Each side of a toy robot's head is cut away down to a plain wall, and needs a coloured cover that looks like an armoured headphone. We use 400,000 a year, two per toy, and would like to pay for one tool.

From the head's middle, x outward, y back, z up: the head is a dome reaching x = 25.3, its front and back halves alike. The opening's edge runs down at x = 19.9, curves in to 16.7 at z = −16.6 and turns outward at z = −21.3. The other side mirrors this.

For holding the cover, the two head shells leave a notch between them through that wall, from x = 18.4 to 19.9, 2.0 mm in y and 6.4 in z. Inside, at x = 15.3, z = 0, a peg points forward from the back shell; it tapers from 3 mm at y = 1.6 to 2.9 at y = −1.8. The cover goes on before the front shell closes.

It must not rattle or come off when picked at with a fingernail.

Since the head's front and back match, a cover turned half round the vertical axis fits the other side. One ABS mould therefore makes both. Only the row of eight pips gives it away: it faces forward on one ear and backward on the other.

The shell is 1.5 mm thick, stands 0.5 mm proud of the head and keeps at least 0.1 mm from the opening's edge. Its stepped round boss rises to x = 28.7 and is hollow behind, so the wall stays even. A brow, a cheek pad and a border 0.25 mm high give the armoured look, and all draw sideways.

A tab reaches inward from the boss. Its hole, 2.86 mm at the narrow end, presses onto the peg, which holds the cover until the shells close and then keeps it from being pulled out. Six thin ribs on the tab stand 0.05 mm past the notch's faces. The shells crush them, which stops any rattle. A pin on a slide forms the hole.

The model, in build123d:

```python
"""Ear cover."""

import math
from functools import cache
from build123d import *

DRAFT = 1  # degrees, on mouldings
RIB_DRAFT = 0.7
CRUSH, CRUSH_R = 0.05, 0.4  # how far a crush rib is flattened, so that a pair is 0.1 tight, and its radius
FAR = 32  # beyond the outside of any one piece
SIDES = (1, -1)
HEAD_ROWS = [(0, -26.5, 25.2, 22), (6, -26.3, 24.7, 21.8), (11.5, -25.4, 23.1, 20.9), (16, -23.1, 20.6, 19.2),
             (19.5, -19.5, 17.5, 16.7), (22.3, -14.8, 13.4, 13.2), (24.3, -9.6, 9, 9), (25.3, -4.9, 4.7, 4.7)]
HEAD_FULL = (2.8, 2.5)  # chin, crown
EAR_SEAM = [(19.9, FAR), (19.9, -3), (19.5, -8), (18.2, -12.5), (16.7, -16.6), (16.8, -19), (18.4, -20.7), (21, -21.3)]  # x, z
EAR_PROUD, EAR_WALL, EAR_PLAY, EAR_DRAFT = 0.5, 1.5, 0.1, 0.8
EAR_BOSS = [(0, 28.7), (2.2, 28.7), (2.4, 28.4), (3.4, 28.4), (3.6, 28.6), (6.3, 28.2), (8.6, 25.9), (8.7, 25.3), (10.3, 25.1), (10.8, 23)]  # r, x
EAR_HOLLOW = [(0, 27), (5.6, 26.8), (9.4, 22.5)]
BROW, CHEEK_PAD = (10.2, 14.8, 48, 1), (10.2, 16.6, 52, 0.5)  # inner and outer radius, half angle, height
EAR_BORDER_W, EAR_BORDER_H = 1.3, 0.25
EAR_PIPS, EAR_PIP_D, EAR_PIP_R, EAR_PIP_ARC = 8, 0.7, 12.8, (144, 40)  # the arc's start and span in degrees
EAR_TAB_W = 6
EAR_TAB_T = 1.6
EAR_PEG_X = 15.3
EAR_PEG_D = 3
EAR_HOLE_D, EAR_NOTCH = 2.84, (EAR_TAB_T + 0.4, EAR_TAB_W + 0.4)  # the hole at y = -1.6; within the tab it is up to 0.07 tight on the tapered peg, and up to 0.11 on the other ear, where it tapers against the peg


def slope(degrees):
    return math.tan(math.radians(degrees))


def peg(start, end, d, draft=RIB_DRAFT):
    """A round boss or hole, d across at its start, that grows by the draft toward its end."""
    way = Vector(end) - Vector(start)
    return Solid.make_cone(d / 2, d / 2 + way.length * slope(draft), way.length, Plane(start, z_dir=way))


def pegs(places, y0, y1, d, draft=RIB_DRAFT):
    return [peg((x, y0, z), (x, y1, z), d, draft) for x, z in places]


def turned(points, plane=Plane.XY):
    """A solid of revolution about the plane's normal, from its outline (r, height)."""
    with BuildPart() as solid:
        with BuildSketch(Plane.XZ):
            with BuildLine():
                Polyline(*points, close=True)
            make_face()
        revolve(axis=Axis.Z)
    return plane * solid.part


def crush_rib(start, end):
    """A thin round rib whose ends taper, so that it enters its pocket."""
    way = Vector(end) - Vector(start)
    lead, length = 2 * CRUSH_R, way.length
    return turned([(0, 0), (CRUSH_R / 4, 0), (CRUSH_R, lead), (CRUSH_R, length - lead), (CRUSH_R / 4, length), (0, length)], Plane(start, z_dir=way))


def dome(rows, plane, inset, full, draft):
    """Half of a smooth body, lofted along the plane's x through rows (x, from, to, height); it runs a little past the parting.
    full, on the side of from and of to: 2 gives elliptic sections, more gives squarer ones. inset: the same body so much further in."""
    middle, reach, sections = (rows[0][0] + rows[-1][0]) / 2, (rows[-1][0] - rows[0][0]) / 2, []
    for k, (x, low, high, top) in enumerate(rows):
        before, after = rows[max(k - 1, 0)], rows[min(k + 1, len(rows) - 1)]
        flare = math.atan2((after[2] - after[1] - before[2] + before[1]) / 2, after[0] - before[0])
        along = inset * (math.sin(flare) if 0 < k < len(rows) - 1 else math.copysign(1, middle - x))
        across, points = inset * math.cos(flare), []
        for turn in map(math.radians, range(-15, 196, 15)):
            power = full[math.cos(turn) > 0]
            r = (abs(math.cos(turn)) ** power + abs(math.sin(turn)) ** power) ** (-1 / power)
            z = (top - across) * r * math.sin(turn)
            y = ((high - low) / 2 - across - slope(draft) * z) * r * math.cos(turn)
            points.append((x + along - (x - middle) / reach * slope(draft) * z, (low + high) / 2 + y, z))
        arch = Edge.make_spline(points, parameters=list(range(len(points))))
        sections.append(plane * Wire([arch, Edge.make_line(points[-1], points[0])]))
    return Solid.make_loft(sections)


@cache
def head_skin(inset=0.0, rear=False):
    rows = [(-x, *sizes) for x, *sizes in HEAD_ROWS[:0:-1]] + HEAD_ROWS
    half = dome(rows, Plane.XZ, inset, HEAD_FULL, DRAFT)
    return half.mirror(Plane.XZ) if rear else half


@cache
def whole_head(inset):
    front = head_skin(inset).split(Plane.XZ)
    return front.fuse(front.mirror(Plane.XZ))


@cache
def ear_zone(inset=0.0, draft=EAR_DRAFT):
    """All that lies beyond the left ear's seam; toward the front it leans in by the draft."""
    seam = [(x - inset, z) for x, z in EAR_SEAM]
    seam = seam[:6] + [(seam[5][0], -FAR)] if inset > 0 else [(x, z - inset) for x, z in seam] + [(FAR, seam[-1][1] - 1)]
    with BuildSketch(Plane.XZ) as outline:
        with BuildLine():
            Spline(seam[1:-1], tangents=[(0, -1), (0, -1) if inset > 0 else (1, -0.1)])
            Polyline(seam[-2], seam[-1], (FAR + 1, seam[-1][1]), (FAR + 1, FAR), seam[0], seam[1])
        make_face()
    along = Vector(-slope(draft), -1, -slope(0.7 * draft)) * FAR
    return Solid.extrude(Pos(-along) * outline.sketch.face(), 2 * along)


def ear_sector(inner, outer, half_angle, height, up):
    with BuildPart() as sector:
        with BuildSketch(Plane.YZ):
            Circle(outer)
            Circle(inner, mode=Mode.SUBTRACT)
            Polygon((0, 0), (up * FAR * slope(half_angle), up * FAR), (-up * FAR * slope(half_angle), up * FAR), align=None, mode=Mode.INTERSECT)
        extrude(amount=FAR)
        add(whole_head(-EAR_PROUD - height), mode=Mode.INTERSECT)
    return sector.part


def ear_pips():
    with BuildPart() as pips:
        with BuildSketch(Plane.YZ):
            with PolarLocations(EAR_PIP_R, EAR_PIPS, *EAR_PIP_ARC, endpoint=True):
                Circle(EAR_PIP_D / 2)
        extrude(amount=FAR)
        add(whole_head(-EAR_PROUD - EAR_BORDER_H), mode=Mode.INTERSECT)
    return pips.part


EAR_AXIS = Plane.YZ.rotated((20, 0, 0))

with BuildPart() as ear:
    add(whole_head(-EAR_PROUD))
    add(whole_head(-EAR_PROUD - EAR_BORDER_H) - ear_zone(-EAR_PLAY - EAR_BORDER_W, 0))
    add([ear_sector(*BROW, 1), ear_sector(*CHEEK_PAD, -1), ear_pips()])
    add(turned([*EAR_BOSS, (0, EAR_BOSS[-1][1])], EAR_AXIS))
    add(ear_zone(-EAR_PLAY, 0), mode=Mode.INTERSECT)
    add(whole_head(EAR_WALL - EAR_PROUD), mode=Mode.SUBTRACT)
    add(turned([*EAR_HOLLOW, (0, EAR_HOLLOW[-1][1])], EAR_AXIS), mode=Mode.SUBTRACT)
    with BuildSketch(Plane.YZ.offset(EAR_PEG_X - EAR_PEG_D)):  # the tab that the shells trap
        RectangleRounded(EAR_TAB_T - 0.2, EAR_TAB_W - 0.2, 0.3)
    extrude(amount=EAR_HOLLOW[0][1] + 0.3 - EAR_PEG_X + EAR_PEG_D, taper=-RIB_DRAFT)
    y, z = (size / 2 + CRUSH - CRUSH_R for size in EAR_NOTCH)  # six ribs, which the shells' notch crushes
    for at in [(s * y, t * EAR_TAB_W / 3) for s in SIDES for t in SIDES] + [(0, s * z) for s in SIDES]:
        add(crush_rib((EAR_PEG_X + EAR_PEG_D / 2, *at), (EAR_HOLLOW[0][1] + 1, *at)))
    add(pegs([(EAR_PEG_X, 0)], -EAR_TAB_T, EAR_TAB_T, EAR_HOLE_D), mode=Mode.SUBTRACT)

result = ear.part
```
